Please design the spring catch that locks a slide-in power supply in its bay. Origin: lower left front corner of its case; x right, y back, z up, mm. The case's right wall is x72.7 to 73.5. Two hollow rivets of 3.8 diameter point inward from it at y49 z21.6 and y64 z18.6. Slots at z11.6-13.9 and z22.9-25.2, y6 to 17.3, let the catch out; the bay's window edge lies at y6.5, just outside. The front wall is open at z10.4-27 from x66.6 outward. A socket flange ends at x66.5, y-3 to 0. A plastic finger tab, 3.8 thick and centred on x68 z18.4, will be moulded on between y-7.7 and y-27.5; a plug beside it reaches x66. The plug comes out first; a finger pressing toward its place then releases the catch with 5 to 20 N. It snaps in by itself and holds a 100 N pull. We need 200,000 a year.

One leaf spring does the whole job: 420 stainless, 0.7 thick and 15 high, formed soft in a progressive die and then hardened to 46 HRC.

Two teeth are folded out of its edges, 12 apart, and stand 3.1 beyond the wall. Their ramps push the blade in as the case enters. Their square faces at y7 catch behind the window's edge. The pull acts up to 4.25 outside the blade's plane, so it turns the blade against the wall. The 9.1 wide neck then sees at most 100 × 4.25 / 0.74 = 570 MPa.

From the first rivet to the finger is 67, so flush teeth take about 7 N with the blade set 1° against the wall. The blade stops on the socket's flange after 5.5, with the tooth tips 0.5 past flush. The rivet hole's section then sees 8.2 × 67 / 0.84 = 650 MPa, fine for hardened strip.

In front of the case the blade cranks in to x68, clear of the plug. The tab's face is then 0.1 from the plug, so the catch opens only when the plug is out. Two 3 mm holes there key the tab.

The part in FreeCAD (millimetres):

```python
"""Latch, drawn as fitted, flat on the wall. Made, its blade leans 1 degree outward from the first rivet to the front."""

import math

import FreeCAD as App
import Part
from FreeCAD import Vector

WIDTH = 73.5
HEIGHT = 39
T = 0.8  # sheet
MID = T / 2
COLLAR_HOLE = 3.9
FLARE_SEAT = 4.7
LATCH_T, LATCH_R, LATCH_H, LATCH_Z = 0.7, 1.1, 15, 18.4
LATCH_X = WIDTH - T - LATCH_T / 2
LATCH_RIVETS, LATCH_END = ((49, 21.6), (64, 18.6)), 68.5
TOOTH_YS, TOOTH_PITCH, TOOTH_OUT = (7, 16.7), 12, 3.1
TOOTH_NECK = (TOOTH_PITCH - LATCH_T) / 2 - LATCH_R
CRANK_Y, BLADE_TIP = -6.2, -23
PAD_X = 68
PAD_YS = (-7.7, -27.5)

HALF = LATCH_T / 2
OUTER_R = LATCH_R + LATCH_T
X, Y, Z = Vector(1, 0, 0), Vector(0, 1, 0), Vector(0, 0, 1)


def profile(corners):
    """Face through square corners, each given as a point and its bend radius."""
    edges = []
    last, radius = corners[-1]
    start = last + (corners[0][0] - last).normalize() * radius
    for i, (point, radius) in enumerate(corners):
        back = (corners[i - 1][0] - point).normalize() * radius
        ahead = (corners[(i + 1) % len(corners)][0] - point).normalize() * radius
        edges.append(Part.LineSegment(start, point + back).toShape())
        if radius:
            middle = point + (back + ahead) * (1 - math.sqrt(0.5))
            edges.append(Part.Arc(point + back, middle, point + ahead).toShape())
        start = point + ahead
    return Part.Face(Part.Wire(edges))


def windows(y0, y1, inner):
    """Rounded cutters over both long edges of the latch, from inner off its middle."""
    cutters = []
    for z0 in (LATCH_Z - LATCH_H, LATCH_Z + inner):
        box = Part.makeBox(WIDTH, y1 - y0, LATCH_H - inner, Vector(PAD_X - 2, y0, z0))
        long_edges = [e for e in box.Edges if e.Length > WIDTH - 0.01]
        cutters.append(box.makeFillet(0.5, long_edges))
    return cutters


(front, rear), tip = TOOTH_YS, WIDTH + TOOTH_OUT

# the cranked strip
bottom = LATCH_Z - LATCH_H / 2
latch = profile([
    (Vector(LATCH_X + HALF, LATCH_END, bottom), 0),
    (Vector(LATCH_X + HALF, CRANK_Y - HALF, bottom), OUTER_R),
    (Vector(PAD_X + HALF, CRANK_Y - HALF, bottom), LATCH_R),
    (Vector(PAD_X + HALF, BLADE_TIP, bottom), 0),
    (Vector(PAD_X - HALF, BLADE_TIP, bottom), 0),
    (Vector(PAD_X - HALF, CRANK_Y + HALF, bottom), OUTER_R),
    (Vector(LATCH_X - HALF, CRANK_Y + HALF, bottom), LATCH_R),
    (Vector(LATCH_X - HALF, LATCH_END, bottom), 0),
]).extrude(Z * LATCH_H)

for cutter in windows(front - 1.2, rear + 1.2, TOOTH_NECK):
    latch = latch.cut(cutter)
for cutter in windows(BLADE_TIP - 1, PAD_YS[0] - 1.5, 5.5):
    latch = latch.cut(cutter)

for y in (BLADE_TIP + 4, BLADE_TIP + 10):  # keys for the tab
    latch = latch.cut(Part.makeCylinder(1.5, WIDTH, Vector(PAD_X - 2, y, LATCH_Z), X))

for y, z in LATCH_RIVETS:
    seat = Vector(LATCH_X - HALF, y, z)
    latch = latch.cut(Part.makeCylinder(COLLAR_HOLE / 2, WIDTH, seat, X))
    latch = latch.cut(Part.makeCone(FLARE_SEAT / 2, 0, FLARE_SEAT / 2, seat, X))

# teeth: a ramp toward the bay, a square face toward the hand
z = LATCH_Z + TOOTH_PITCH / 2
tooth = profile([
    (Vector(LATCH_X - HALF, front, LATCH_Z), 0),
    (Vector(LATCH_X - HALF, front, z + HALF), OUTER_R),
    (Vector(tip, front, z + HALF), 0),
    (Vector(tip, front, z - HALF), 0),
    (Vector(LATCH_X + HALF, front, z - HALF), LATCH_R),
    (Vector(LATCH_X + HALF, front, LATCH_Z), 0),
]).extrude(Y * (rear - front))
plan = Part.Face(Part.makePolygon([  # the ramps start inside the wall
    Vector(LATCH_X - LATCH_T, front, 0),
    Vector(tip, front, 0),
    Vector(tip, front + 1.6, 0),
    Vector(WIDTH - MID, rear, 0),
    Vector(LATCH_X - LATCH_T, rear, 0),
    Vector(LATCH_X - LATCH_T, front, 0),
])).extrude(Z * HEIGHT)
tip_edges = [
    e for e in plan.Edges
    if e.Length > HEIGHT - 0.01 and e.CenterOfMass.x > tip - 0.01
]
plan = plan.makeFillet(0.7, tip_edges)
tooth = tooth.common(plan)
latch = latch.fuse(tooth).fuse(tooth.mirror(Vector(0, 0, LATCH_Z), Z))

result = latch.removeSplitter()
Part.show(result)
```
